In the drone's motor, two 6002 bearings sit on a 15 mm shaft. Their outer rings are held 9 mm apart by a sleeve in the housing. I need the matching piece between the inner rings, whose end faces run from 15 to about 20 mm in diameter.

During assembly the shaft is pressed into both inner rings while an anvil supports the lower one. Up to 2 kN then passes through your part, and it must not reach the balls. In service it turns with the shaft at up to 3,700 rpm, behind the bearings' seals. Quantity is 4,000 a year.

What matters here is length. It has to be 9 mm, the same as the outer sleeve. If it were shorter, the pressing force would go through the balls; if longer, the bearings would be forced apart. So the piece is turned from 6061 tube and faced at both ends, with the faces parallel.

The bore is 15.2 mm, which slides over the shaft and leaves the shaft's own seats to do the centring. Outside it is 19 mm, so that it bears on the inner rings only and stays off the seals.

That leaves a ring of 102 mm². Under 2 kN it bears 20 MPa, less than a tenth of the alloy's yield, so steel would add weight for nothing. Sealed in between the bearings, it needs no coating.

The part in build123d (millimetres):

```python
"""Inner spacer. As long as the outer one: the shaft is pressed in against an anvil under the lower inner ring, and no force passes the balls."""

import math
from build123d import *

BEARING_BORE = 15
BEARING_W = 9
BEARING_LOW = 5
BEARING_HIGH = 23


def rect(x0, x1, y0, y1):
    return [(x0, y0), (x1, y0), (x1, y1), (x0, y1)]


def outline(points, r=0, inset=0):
    """A closed wire through corners (x, y) or (x, y, radius), moved inward by inset."""
    corners = [Vector(p[0], p[1]) for p in points]
    sense = math.copysign(1, sum(a.cross(b).Z for a, b in zip(corners, corners[1:] + corners[:1])))
    runs = []
    for k, p in enumerate(corners):
        come, go = (p - corners[k - 1]).normalized(), (corners[(k + 1) % len(corners)] - p).normalized()
        turn = math.atan2(come.cross(go).Z, come.dot(go))
        left = Vector(0, 0, 1).cross(come + go).normalized()
        p = p + left * (sense * inset / math.cos(turn / 2))
        radius = points[k][2] if len(points[k]) > 2 else r
        radius = radius and max(radius - inset * math.copysign(1, turn * sense), 0.3)
        reach, sag = radius * abs(math.tan(turn / 2)), radius * (1 / math.cos(turn / 2) - 1)
        runs.append((p - come * reach, p + left * math.copysign(sag, turn), p + go * reach))
    edges = []
    for k, (start, middle, end) in enumerate(runs):
        edges.append(Edge.make_line(runs[k - 1][2], start))
        if (end - start).length > 1e-6:
            edges.append(Edge.make_three_point_arc(start, middle, end))
    return Wire(edges)


def lathed(profile):
    """A body of revolution about z from corners (r, z)."""
    return Solid.revolve(Plane.XZ * Face(outline(profile)), 360, Axis.Z)


def ring(outside, bore, z0, z1):
    return lathed(rect(bore / 2, outside / 2, z0, z1))


INNER_SPACER_D, INNER_SPACER_BORE = 19, BEARING_BORE + 0.2

with BuildPart() as spacer:
    add(ring(INNER_SPACER_D, INNER_SPACER_BORE, BEARING_LOW + BEARING_W, BEARING_HIGH))

result = spacer.part
```
